A small robot has a sprung ball at its rear. This block hangs under the deck, guides the ball's plunger and holds its spring. Datum: centre of the block's foot, z up, x across the robot.

- Below: a 4 mm plate with a 12 mm centre hole and two M3 × 12 screws from underneath at x = ±11.5.
- Above: the deck's underside at z = 42.5, a 2 mm sheet with two M3 × 8 screws from above at x = ±8.
- Plunger: 7.9 mm stem on the z axis, entering from below. It travels 1.5 mm down and 6 mm up and must slide freely.
- Spring: 7.3 mm outside, between the stem's top at z = 24.5 and the deck.
- An M3 screw from the +x side at z = 15 ends 3 mm from the axis and limits the drop.
- A 50 N knock sideways at the ball, 15.5 mm below the foot.
- Floor dust.
- 50 a year.

The plunger needs a smooth, straight bore, and the block must also stand as a rigid strut between deck and plate. 6061-T6 bar, milled to 30 × 12 × 42.5 mm, reams cleanly and holds small threads.

The 8 mm bore goes right through: it can be reamed in one pass, and the deck closes the top and seats the spring. The stem has 0.1 mm of play. A 0.5 mm countersink at the foot leads it in. At 12 mm thick, the block keeps 2 mm of wall on each side of the bore.

The width follows from the foot screws: at 11.5 mm from the axis, their threads leave 2 mm to the ends. Foot threads are 9 mm deep for 8 mm of screw, and top threads 7 mm for 6 mm. The side thread at 15 mm passes above the foot holes, which end at 11 mm, and opens into the bore.

The part in CadQuery (millimetres):

```python
"""Rear castor block. Reamed right through for the plunger; the deck closes the bore and seats the spring."""

import cadquery as cq

M3 = 3
PITCH = {M3: 0.5}
LEAD = 0.5  # lead-in chamfer
CHASSIS_T = 2
DECK_TOP = 66
BELLY_T = 4
BLOCK_T = 12
BLOCK_SCREWS = 16
BLOCK_TAP, FOOT_TAP = 7, 9
CASTOR_H = 15
SHIM_T = 2.5
REAR_BLOCK_W, REAR_FOOT_SCREWS = 30, 23
GUIDE_D = 8
STOP_SCREW_Z = 36.5
DECK_UNDER = DECK_TOP - CHASSIS_T
BELLY_UNDER = CASTOR_H + SHIM_T
BELLY_TOP = BELLY_UNDER + BELLY_T
BLOCK_H = DECK_UNDER - BELLY_TOP


def tap_drill_depth(thread, tapped):
    return tapped + 4 * PITCH[thread]


BLOCK_TOP_TAPS = [(M3, BLOCK_SCREWS, BLOCK_TAP)]
REAR_FOOT_TAPS = [(M3, REAR_FOOT_SCREWS, FOOT_TAP)]


def castor_block(width, foot_taps):
    block = cq.Workplane("XY").box(width, BLOCK_T, BLOCK_H, centered=(True, True, False))
    for face, taps in ((">Z", BLOCK_TOP_TAPS), ("<Z", foot_taps)):
        for thread, apart, depth in taps:
            block = (
                block.faces(face)
                .workplane(origin=(0, 0, 0))
                .rarray(apart, 1, 2, 1)
                .cboreHole(thread - PITCH[thread], thread, depth, tap_drill_depth(thread, depth))
            )
    return block


result = (
    castor_block(REAR_BLOCK_W, REAR_FOOT_TAPS)
    .faces("<Z")
    .workplane(origin=(0, 0, 0))
    .cskHole(GUIDE_D, GUIDE_D + 2 * LEAD, 90)
    .faces(">X")
    .workplane(origin=(0, 0, STOP_SCREW_Z - BELLY_TOP))
    .hole(M3, REAR_BLOCK_W / 2)
)
```
